A small mower rolls on two swivelling front casters. This part carries the roller under its swivel spindle. Dimensions are in mm from the ground under the swivel axis, x rearward, z up.

- Roller: 70 diameter, axis at x = 20, z = 35. With its side spacers it is 31.4 wide.
- The roller's 6 mm pin has 36.5 between head and clip.
- Spindle: a 12 collar bears down at z = 81. Below it is an 8 neck, 1.8 long, with two flats 6.4 apart, parallel to x, then an M6 thread that ends at z = 69 with washer and nut.
- The spindle must turn with this part.
- Worst load: 100 N rearward at the roller's axis.
- Nothing may reach further than 70 from the swivel axis.
- Wet grass, grit and fertiliser.
- 40,000 a year.

Wet grass and fertiliser would soon get under plating, so I use stainless 304, 2 mm thick. One blank with all its holes is pierced and cut in a press, then both legs are bent down. There is no weld to rust.

The legs stand 32 mm apart inside, which leaves 0.6 mm of play for the roller and its spacers. Outside they measure 36 mm, within the pin's 36.5. The top plate's hole has two flats, 6.6 mm apart, so the spindle can't turn in it.

The legs sweep back from a 32 mm wide top to the pin, 20 mm behind the swivel, and keep at least 5.9 mm of metal round its hole. The 100 N load acts 45 mm below the top plate, which makes 4.5 N m. Each side of the plate takes half in torsion: 3 × 2,250 / (32 × 2²) = 53 MPa, well within the steel's strength.

The part in FreeCAD (millimetres):

```python
"""Caster fork."""

import math
import FreeCAD as App
import Part
from FreeCAD import Vector

TRAIL = 20
ROLLER_R = 35
FORK_T, FORK_GAP, FORK_TOP, FORK_BEND = 2, 32, 81, 2


def bent_block(length, width, top, radius):
    """A block along x, up from z = 0, with its two long top edges rounded."""
    block = Part.makeBox(length, width, top, Vector(-length / 2, -width / 2, 0))
    edges = [e for e in block.Edges if e.BoundBox.XLength > 1 and e.CenterOfMass.z > top - 0.01]
    return block.makeFillet(radius, edges)


def across(corners, half=30):
    """A side view (x, z, radius), carried right across the mower."""
    points = [Vector(x, half, z) for x, z, radius in corners]
    solid = Part.Face(Part.makePolygon(points + points[:1])).extrude(Vector(0, -2 * half, 0))
    for x, z, radius in corners:
        if radius:
            edges = [e for e in solid.Edges if e.BoundBox.YLength > 1
                     and e.CenterOfMass.distanceToPoint(Vector(x, 0, z)) < 0.01]
            solid = solid.makeFillet(radius, edges)
    return solid


def flatted(d, flats, z0, z1):
    """A round of diameter d with two flats, facing y."""
    r, y = d / 2, flats / 2
    x = math.sqrt(r ** 2 - y ** 2)
    profile = Part.Wire([
        Part.Arc(Vector(x, -y, z0), Vector(r, 0, z0), Vector(x, y, z0)).toShape(),
        Part.LineSegment(Vector(x, y, z0), Vector(-x, y, z0)).toShape(),
        Part.Arc(Vector(-x, y, z0), Vector(-r, 0, z0), Vector(-x, -y, z0)).toShape(),
        Part.LineSegment(Vector(-x, -y, z0), Vector(x, -y, z0)).toShape(),
    ])
    return Part.Face(profile).extrude(Vector(0, 0, z1 - z0))


FORK_HALF = 16
FORK_LEG = [(-FORK_HALF, 90, 0), (-FORK_HALF, 70, 8), (12, 26, 7), (34, 26, 7), (FORK_HALF, 70, 8), (FORK_HALF, 90, 0)]
FORK_HOLE, NECK, NECK_FLATS = 6.2, 8, 6.4

fork = bent_block(80, FORK_GAP + 2 * FORK_T, FORK_TOP, FORK_BEND + FORK_T)
fork = fork.cut(bent_block(100, FORK_GAP, FORK_TOP - FORK_T, FORK_BEND))
fork = fork.common(across(FORK_LEG))
fork = fork.cut(flatted(NECK + 0.2, NECK_FLATS + 0.2, 70, 90))
fork = fork.cut(Part.makeCylinder(FORK_HOLE / 2, 60, Vector(TRAIL, -30, ROLLER_R), Vector(0, 1, 0)))

result = fork.removeSplitter()
Part.show(result)
```
